When a robot's quill runs past the top of its travel, a steel collar on it comes up against a fixed aluminium face. Something soft has to lie between them.
- The face is the end of a bore 41 mm across, open downward, with a 22 mm hole for the 20 mm quill.
- The collar is 38 mm across. Its upper face is flat from 22.8 to 37 mm.
- In normal work the collar comes within 5 mm of the aluminium face and must not touch.
- The drive can push with 650 N. Contact is slow and rare, as when setting zero.
- Grease from the ball nut above drips on it.
- 400 a year.

Grease decides the material: NBR stands mineral grease, where natural rubber swells. A flat ring is all the shape that is needed, so it is die-cut from sheet and glued to the face, which also keeps it up against gravity.

It is 38 mm across like the collar, with 1.5 mm of air to the bore so that it can bulge. The 22 mm hole matches the one in the face and clears the quill by 1 mm.

The collar touches about 670 mm², so 650 N presses with roughly 1 MPa, which the rubber takes without damage. At 2 mm thick it leaves 3 mm of air above the normal travel. It is a cushion for slow contact; it has too little depth to absorb a run at full speed.

The model, in build123d:

```python
"""Stop buffer."""

from build123d import *

AXIS = [(0, 0)]
UP = (Align.CENTER, Align.CENTER, Align.MIN)
BUFFER_D, BUFFER_T = 38, 2  # the top stop's pad; the shroud is the aluminium part with the 41 mm bore
SHROUD_HOLE = 22


def rounds(d, start, end, points=AXIS, plane=Plane.XY, mode=Mode.ADD):
    """Round bosses from one height of the plane to another."""
    with Locations(*[plane.location * Pos(x, y, min(start, end)) for x, y in points]):
        Cylinder(d / 2, abs(end - start), align=UP, mode=mode)


def holes(d, start, end, points=AXIS, plane=Plane.XY):
    rounds(d, start, end, points, plane, Mode.SUBTRACT)


with BuildPart() as buffer:
    rounds(BUFFER_D, 0, BUFFER_T)
    holes(SHROUD_HOLE, 0, BUFFER_T)

result = buffer.part
```
